Under each motor of a drone, a light cover must soften knocks, hold a navigation light and let cooling air in. Make 600 a year. Origin: motor axis, at the arm tube's centre height; x outward, z up, mm.
- Motor bracket: 76 wide, x -94 to 52, underside at z 17, top at 30. Inward of x -94 it goes on and reaches down to z 0.5 round the arm tube, 50 across, which ends there.
- Four hexagonal posts, 7 across flats, hang from it to z -43 at x -34 and 40, y ±22. They carry the cover on 20 mm washers.
- Two side screws in 8 mm spacers, 20 long, at x -44, z 23, from y ±38 outward.
- Motor base: 134 across, at z 30, drawing air through slots at radius 53.
- Motor leads: three, 5 thick, at y -6, 0 and 6. They leave the bracket at x -86, run outward at z -2 and rise to the motor at x -52.
- Light: 40 × 38, 12 deep, facing outward, centred at z -10, pushed in; its wires come from the bracket.
- A tube strap begins at x -97.
- Rain must drain.

Bead foam suits a cover that has to be light and take knocks. The cover is moulded from polypropylene beads, which steam fuses in a shut mould with one slide for the light's pocket, and the walls have draft to release it.

- **Shape.** The body is 158 mm wide and 87 mm high, with rounded corners. A neck reaches back to x -92 mm, 5 mm short of the strap.
- **Support.** The posts pass through the floor, and 19 mm of foam lies above each washer, so the load is spread. An upward knock brings the foam against the bracket's underside. The side screws only steady it. The foam reaches down to z -58, so a flat knock from below has about 12 mm to crush before it meets the screw heads under the washers. With a body 10 mm shallower the heads would lie only 1.8 mm inside, and such a knock would soon go through the posts into the bracket.
- **Air and water.** A 118 mm well lies under the motor, with four 22 mm vents in its floor. They let air in and rain out; two 6 mm side holes, 2 mm above the floor, are a spare way out if the vents clog. The neck has none: at that height they would end blind in the foam, 8 mm below the neck's floor, and drain nothing. That floor is open to the well and at its inner end, and sheds its water there.
- **Light.** The pocket is slightly smaller than the lamp, which grips it. A 20 mm square passage behind it takes the wires.

Screw holes and drains are drilled in a jig.

The model, in FreeCAD:

```python
"""Pod guard."""

import math

import FreeCAD as App
import Part
from FreeCAD import Vector

MOUNT_X, MOUNT_W, MOUNT_TOP, MOUNT_STEP = (-210, 52), 76, 30, 17
GUARD_SCREW, GUARD_SPACER = (-44, 23), (8, 20)
GUARD_POSTS = [(x, s * 22) for x in (-34, 40) for s in (1, -1)]  # they reach through the guard's floor and carry it on large washers
GUARD_POST = (7, 60)
GUARD_WASHER = (20, 1)
GUARD_SEAT = MOUNT_STEP - GUARD_POST[1]
GUARD_PLAN = ((84, 40, 36), (46, 79, 70), (-26, 79, 40), (-60, 66, 8))
GUARD_LEVELS = ((-58, 0.78), (-54, 0.85), (-34, 0.91), (20, 1), (29, 0.92))  # height, scale of the plan; the underside lies 12 below the heads of the posts' screws
GUARD_NECK = ((-38, -76, 42), (20, -92, 52), (29, -91, 48))  # height, inner end, half width
GUARD_FLOOR, GUARD_WELL = -24, 118
GUARD_VENTS, GUARD_VENT_D = [(x, s * 38) for x in (-14, 18) for s in (1, -1)], 22  # cooling air comes in and rain runs out
GUARD_DRAIN, GUARD_DRAIN_D = (-48, -19), 6  # through each cheek, low in the well
LIGHT_AT = (77, -10)
LIGHT_SIZE = (40, 38)
LIGHT_DEPTH = 12
GATE_RELIEF = (4, 1.2)  # a groove in each side of the light's pocket: its width, and its depth past the lamp's side; it clears the stub that moulding leaves on one side of the lamp, either way round
DRAFT = math.tan(math.radians(1))


def outline(z, *corners):
    """A closed wire at height z from corners (x, y) or (x, y, radius)."""
    points = [Vector(c[0], c[1], z) for c in corners]
    bends = []
    for i, corner in enumerate(corners):
        p = points[i]
        if len(corner) < 3:
            bends.append((p, None, p))
            continue
        r = corner[2]
        u = (points[i - 1] - p).normalize()
        v = (points[(i + 1) % len(points)] - p).normalize()
        half = u.getAngle(v) / 2
        reach = r / math.tan(half)
        middle = p + (u + v).normalize() * (r / math.sin(half) - r)
        bends.append((p + u * reach, middle, p + v * reach))
    edges = []
    for i, (start, middle, end) in enumerate(bends):
        if middle is not None:
            edges.append(Part.Arc(start, middle, end).toShape())
        edges.append(Part.LineSegment(end, bends[(i + 1) % len(bends)][0]).toShape())
    return Part.Wire(edges)


def slot(z, y, length, width):
    """A closed wire at height z, round at both ends, centred on (0, y)."""
    r = width / 2
    a = length / 2 - r
    return Part.Wire([
        Part.LineSegment(Vector(-a, y - r, z), Vector(a, y - r, z)).toShape(),
        Part.Arc(Vector(a, y - r, z), Vector(a + r, y, z), Vector(a, y + r, z)).toShape(),
        Part.LineSegment(Vector(a, y + r, z), Vector(-a, y + r, z)).toShape(),
        Part.Arc(Vector(-a, y + r, z), Vector(-a - r, y, z), Vector(-a, y - r, z)).toShape(),
    ])


def flared_block(x0, x1, y0, y1, r, z, height):
    """A block with round corners that widens upwards by the draft."""
    wires = []
    for h in (0, height):
        g = h * DRAFT
        wires.append(outline(z + h, (x0 - g, y0 - g, r + g), (x1 + g, y0 - g, r + g), (x1 + g, y1 + g, r + g), (x0 - g, y1 + g, r + g)))
    return Part.makeLoft(wires, True, True)


def drill(d, depth, along, at):
    return Part.makeCylinder(d / 2, depth, Vector(*at), Vector(*along))


def guard_body():
    """The outside of the foam guard."""
    levels = []
    for z, f in GUARD_LEVELS:
        side = [(x * f, y * f, r * f) for x, y, r in GUARD_PLAN]
        levels.append(outline(z, *side, *[(x, -y, r) for x, y, r in reversed(side)]))
    body = Part.makeLoft(levels, True, True)
    neck = [outline(z, (x, y, 6), (x, -y, 6), (-30, -y), (-30, y)) for z, x, y in GUARD_NECK]
    body = body.fuse(Part.makeLoft(neck, True, True)).removeSplitter()

    floor = GUARD_LEVELS[0][0]
    channel = Part.Face(outline(-90, (-26, floor - 1), (-16, floor + 7, 6), (24, floor + 7, 6), (36, floor - 1)))
    channel = channel.extrude(Vector(0, 0, 180)).rotated(Vector(0, 0, 0), Vector(1, 0, 0), 90)
    body = body.cut(channel).removeSplitter()
    for x, y in GUARD_POSTS:
        body = body.cut(Part.makeCone(GUARD_WASHER[0] / 2 + 1, GUARD_WASHER[0] / 2 + 0.5, GUARD_SEAT - floor + 1, Vector(x, y, floor - 1)))
    return body.removeSplitter()


def guard_room():
    """What the guard leaves free for the mount, its posts and the leads, and the way of the air to the motor's base."""
    parts = []
    for x0, x1, half, floor in ((-100, -30, MOUNT_W / 2, MOUNT_STEP), (-99, -40, 22, -8), (20, MOUNT_X[1] + 2, MOUNT_W / 2 + 1, MOUNT_STEP - 1)):
        parts.append(flared_block(x0, x1, -half, half, 4, floor, MOUNT_TOP + 5 - floor))
    height = MOUNT_TOP + 5 - GUARD_FLOOR
    parts.append(Part.makeCone(GUARD_WELL / 2, GUARD_WELL / 2 + height * DRAFT, height, Vector(0, 0, GUARD_FLOOR)))
    bottom = GUARD_LEVELS[0][0] - 2
    for x, y in GUARD_VENTS:
        parts.append(Part.makeCone(GUARD_VENT_D / 2, GUARD_VENT_D / 2 + 0.5, GUARD_FLOOR - bottom, Vector(x, y, bottom)))
    bottom = GUARD_SEAT - 2
    for x, y in GUARD_POSTS:
        parts.append(Part.makeCone(GUARD_POST[0] / 2 + 0.6, GUARD_POST[0] / 2 + 1, GUARD_FLOOR - bottom, Vector(x, y, bottom)))
    return parts[0].multiFuse(parts[1:]).removeSplitter()


def light_pocket():
    """The light's pocket, drawn upright and then turned to open towards +x."""
    parts = []
    y = LIGHT_AT[1]
    back = LIGHT_AT[0] - LIGHT_DEPTH
    for x, (w, h) in ((back, (LIGHT_SIZE[0] - 1, LIGHT_SIZE[1] - 1)), (45, (20, 20))):
        parts.append(flared_block(-w / 2, w / 2, y - h / 2, y + h / 2, 5, x, 90 - x))
    length, width = LIGHT_SIZE[0] + 2 * GATE_RELIEF[1], GATE_RELIEF[0]
    g = (90 - back) * DRAFT
    parts.append(Part.makeLoft([slot(back, y, length, width), slot(90, y, length + 2 * g, width + 2 * g)], True, True))
    pocket = parts[0].multiFuse(parts[1:]).removeSplitter()
    # x to y, y to z, z to x
    turn = App.Placement(Vector(0, 0, 0), App.Rotation(Vector(1, 1, 1), 120))
    return pocket.transformed(turn.toMatrix())


guard = guard_body()
guard = guard.cut(guard_room()).removeSplitter()
guard = guard.cut(light_pocket()).removeSplitter()
for s in (1, -1):
    guard = guard.cut(drill(GUARD_SPACER[0] - 0.3, 60, (0, s, 0), (GUARD_SCREW[0], s * 30, GUARD_SCREW[1])))
    guard = guard.cut(drill(GUARD_DRAIN_D, 60, (0, s, 0), (GUARD_DRAIN[0], s * 20, GUARD_DRAIN[1])))

result = guard.removeSplitter()
Part.show(result)
```
